Cables pass through the middle of a robot arm's joint, close to a rotor that spins at 1500 rpm. Your part keeps the two apart. We need 1200 a year.

Heights count from the joint's lower bearing face. The part is bonded into the output hub, bore 6.03, from −3 to 11.5. Above that it stands free inside the rotor's shaft, bore 7, up to 66. At its top it carries a magnetic encoder ring, bore 6.03, from 69.5 to 72. Below the hub it passes a 6.5 hole in the arm's structure, whose far face is at −12.

The cores go through one by one with their contacts crimped on. Leave them a bore of 4.2, with edge guards fitted at both ends. The bundle may press sideways on the top with 2 N.

Hub and encoder ring both ask for 6 mm outside, which leaves 0.5 all round to the spinning shaft. The tube must not bend through that gap.

Drawn stainless tube, 6 × 0.5, has a second moment of 33 mm⁴. Over the free 60.5 mm it gives 0.012 mm per newton, so 2 N moves the top by about 0.02. A nylon tube of the same section would give about 1.8 and rub on the rotor. Annealed, grade 304 is also practically non-magnetic, which suits the encoder ring.

The 0.5 wall leaves a bore of 5, so an edge guard can be 0.4 thick and still keep 4.2 free. The cut ends need such guards, since the cores twist there whenever the joint turns.

The tube runs from −12.5 to 72: it ends 0.5 past the structure's far face, and flush with the encoder ring. Standard tube can be 0.1 over its 6 mm and would then not enter the 6.03 bores, so order precision tube with an outside of 5.95 to 6.00 and a bore of 5.00 to 5.05. The bore must be named too: a full 0.5 wall under 5.95 would leave the cores only 4.15 inside 0.4 guards. It is simply sawn to 84.5 and deburred, with no other machining.

CAD program (FreeCAD, mm):

```python
"""Cable tube."""

import FreeCAD as App
import Part
from FreeCAD import Vector

TUBE_D = 6
TUBE_WALL = 0.5
TUBE_Z = (-12.5, 72)

outer = TUBE_D
inner = TUBE_D - 2 * TUBE_WALL
zs = TUBE_Z

base = Vector(0, 0, zs[0])
length = zs[1] - zs[0]

result = Part.makeCylinder(outer / 2, length, base).cut(Part.makeCylinder(inner / 2, length, base))
Part.show(result)
```
